An encoder is pushed blind on to the back of a motor, where two tenons of a coupling slider must find this piece on the encoder's spindle. If they miss, the encoder must stay visibly off its seat. Take the front face of the spindle's bearing as zero, forward toward the motor. The inner ring there is 10.5 across, with the bearing's shield 0.3 behind its face, and the spindle's stub is 7.03 h6, runs to 7 and has a flat 2.7 from the axis. A housing wall with a 13.5 bore ends at 2. The slider's face is at 7.4; its tenons, between radius 10.4 and 14, are 4.07 wide over a sprung leaf that presses with 3 N, reach back to 3.8 and must run without play, with flanks true to 0.01. The drive adds under 2 N at full torque, up to 3000 rpm; 20,000 a year.

Missed tenons need something to land on wherever they stand, so the hub is a full disc of radius 15, not a pair of arms. Tenons 3.6 long then rest on its face and hold the encoder about 3 off its seat.

The disc is 4 thick and lies from 3 to 7, which keeps it 1 clear of the wall. Two slots 4 wide run from radius 8 out through the rim, with mouths broken by 0.4 for the tenons. They press each tenon's leaf in by 0.07, which leaves no play.

A boss 11.2 across passes the 13.5 bore and bears on the bearing's inner ring. It is a little wider than the ring, and stays 0.3 clear of the shield. The D-shaped bore is 7 H7 and presses on to the stub, with its flat setting the angle.

Pressed and sintered steel gives disc, boss and bore without turning. The bore is then sized with a punch, since sintering alone doesn't hold the 0.015 of H7. The slots' flanks are milled, since sintering doesn't hold 0.01.

The part in CadQuery (millimetres):

```python
"""Encoder hub.

z = 0 is the disc's front face, 7 before the bearing, and Z points back to the bearing, which the boss meets at z = 7.
"""

import math

import cadquery as cq

HUB_T, ARM_R, FORK_W, FORK_AT, FORK_LEAD = 4, 15, 4, 8, 0.4
ENCODER_HUB = (7, 11.2, 3)
HUB_FLAT = 0.8


def forks(width):
    return (
        cq.Workplane("XY")
        .pushPoints([(ARM_R + 1, 0), (-ARM_R - 1, 0)])
        .slot2D(2 * (ARM_R + 1 - FORK_AT) + width - FORK_W, width)
    )


def hub_bore(d):
    y = HUB_FLAT - d / 2
    x = math.sqrt((d / 2) ** 2 - y**2)
    return cq.Workplane("XY").moveTo(-x, y).threePointArc((0, d / 2), (x, y)).close()


def pressed_hub(sizes):
    """One half of an Oldham coupling: two forks, and a boss, which here bears on the bearing's inner ring."""
    bore, boss_d, boss_l = sizes
    top = HUB_T + boss_l
    # The encoder's is a full disc: tenons that miss its forks stand on it, and hold the encoder 3.2 off its pad.
    hub = (
        cq.Workplane("XY")
        .circle(ARM_R)
        .extrude(HUB_T)
        .cut(forks(FORK_W).extrude(HUB_T))
        .union(cq.Workplane("XY").circle(boss_d / 2).extrude(top))
        .cut(hub_bore(bore).extrude(top))
    )
    # a lead-in, with a land for its punch
    lead_in = (
        cq.Workplane("XZ")
        .polyline([(0, top), (bore / 2 + 0.6, top), (bore / 2 + 0.25, top - 0.4), (0, top - 0.4)])
        .close()
        .revolve(360, (0, 0), (0, 1))
    )
    return hub.cut(lead_in)


result = pressed_hub(ENCODER_HUB).cut(
    forks(FORK_W + 2 * FORK_LEAD).extrude(FORK_LEAD + 0.2, taper=45)
)
```
